Most pivots in the arms, legs and cylinders of a demolition machine share one kind of pin. It takes a breaker's blows, so it may have no play in its fork, yet must come out on site. Distances are from the middle of the pin.

- Fork: 35 mm H8 bores, outer faces at ±75, inner faces between ±42 and ±56.
- Locking: at each end a slit sleeve with a 10° inside taper enters the fork 13 mm deep, pushed by a cap and an M16 bolt.
- Moving part: two sealed bronze bushes, bore 35 H8. In the narrowest one they are 34 long and start 3 mm from the middle.
- Grease comes through a hollow bolt at one end and must reach the gap between the bushes.
- Load: up to 75 kN across the pin, 66 kN with the narrowest bushes, in dust and water.
- Quantity: 3,150 a year.

Bending governs. With the narrowest bushes in the widest fork, each half load of 33 kN acts 45 mm inside the fork wall's centre: 1.5 kNm, or about 360 MPa in a 35 mm pin with a 10 mm bore. Mild steel would yield, so it is 42CrMo4, turned, induction hardened for the bushes and ground to 34.96 mm.

Each end has a cone 16 mm long at 10° a side, to match the sleeves. The pin is 146 mm long and stops 2 mm short of each fork face, so the cap presses on the sleeve and never on the pin. Both ends are tapped M16, 24 deep.

A 10 mm bore runs from one end to the middle only, which leaves the other half solid. A 3 mm cross hole, 1 mm off centre, lets the grease out inside the 6 mm gap between the bushes.

CAD program (build123d, mm):

```python
"""Pin."""

import math
from build123d import *

PITCH = {3: 0.5, 4: 0.7, 5: 0.8, 6: 1, 8: 1.25, 10: 1.5, 12: 1.75, 16: 2}
PIN_D = 34.96
PIN_HALF = 75
PIN_THREAD = 24
PIN_INSET, CONE_LONG, CONE_ANGLE = 2, 16, 10  # the pin ends in a cone, short of the fork's face
GREASE_BORE, GREASE_HOLE = 10, 3  # along the pin, and out between its two bushes


def polar(length, angle, origin=(0, 0)):
    return origin[0] + length * math.cos(math.radians(angle)), origin[1] + length * math.sin(math.radians(angle))


def heading(a, b):
    return math.degrees(math.atan2(b[1] - a[1], b[0] - a[0]))


def joined(turns):
    """A face from corners (start, middle, end), with straight lines between them."""
    edges = []
    for (start, middle, end), (following, _, _) in zip(turns, turns[1:] + turns[:1]):
        if math.dist(start, end) > 1e-6:
            edges.append(Edge.make_three_point_arc(start, middle, end))
        if math.dist(end, following) > 1e-6:
            edges.append(Edge.make_line(end, following))
    face = Face(Wire(edges))
    return face if face.normal_at().Z > 0 else -face


def outline(*points):
    """A polygon; a third number rounds that corner."""
    turns = []
    for before, here, after in zip(points[-1:] + points[:-1], points, points[1:] + points[:1]):
        radius, back = here[2] if len(here) > 2 else 0, heading(here, before)
        half = ((heading(here, after) - back + 180) % 360 - 180) / 2
        run = radius / math.tan(math.radians(abs(half))) if radius else 0
        turns.append((polar(run, back, here), polar(math.hypot(run, radius) - radius, back + half, here), polar(run, back + 2 * half, here)))
    return joined(turns)


def turned(*steps):
    """The half section of a turned piece about Z, from (diameter, z)."""
    return Plane.XZ * outline(*((d / 2, z) for d, z in steps))


def drilled(diameter, depth, places):
    """Holes in the open part, down the -z of each place."""
    with Locations(*places):
        Cylinder(diameter / 2, depth, align=(Align.CENTER, Align.CENTER, Align.MAX), mode=Mode.SUBTRACT)


def pointed(diameter, depth, places):
    """Blind holes in the open part, with the drill's point beyond that depth."""
    tool = Solid.revolve(turned((0, 0), (diameter, 0), (diameter, -depth), (0, -depth - 0.3 * diameter)), 360, Axis.Z)
    with Locations(*places):
        add(tool, mode=Mode.SUBTRACT)


def tapped(size, depth, places):
    """Blind tapped holes in the open part: the thread, three pitches of core hole, and the drill's point."""
    core, floor = round(size - PITCH[size], 1), depth + 3 * PITCH[size]
    tool = Solid.revolve(turned((0, 0), (size, 0), (size, -depth), (core, -depth), (core, -floor), (0, -floor - 0.3 * core)), 360, Axis.Z)
    with Locations(*places):
        add(tool, mode=Mode.SUBTRACT)


def facing(point, way):
    """A place at point with its z along way."""
    return Plane(point, z_dir=way).location


FLIP = Rot(180, 0, 0)


def cone_d(z):
    """The pin's cone, z outward from the fork's face."""
    return PIN_D - 2 * (z + PIN_INSET + CONE_LONG) * math.tan(math.radians(CONE_ANGLE))


half = PIN_HALF

end, tip = half - PIN_INSET, cone_d(-PIN_INSET)
with BuildPart() as pin:
    revolve(turned((0, -end), (tip, -end), (PIN_D, CONE_LONG - end), (PIN_D, end - CONE_LONG), (tip, end), (0, end)), Axis.Z)
    tapped(16, PIN_THREAD, [Pos(0, 0, end), Pos(0, 0, -end) * FLIP])
    pointed(GREASE_BORE, end, [(0, 0, end)])
    drilled(GREASE_HOLE, 16, [facing((PIN_D / 2, 0, 1), (1, 0, 0))])

result = pin.part
```
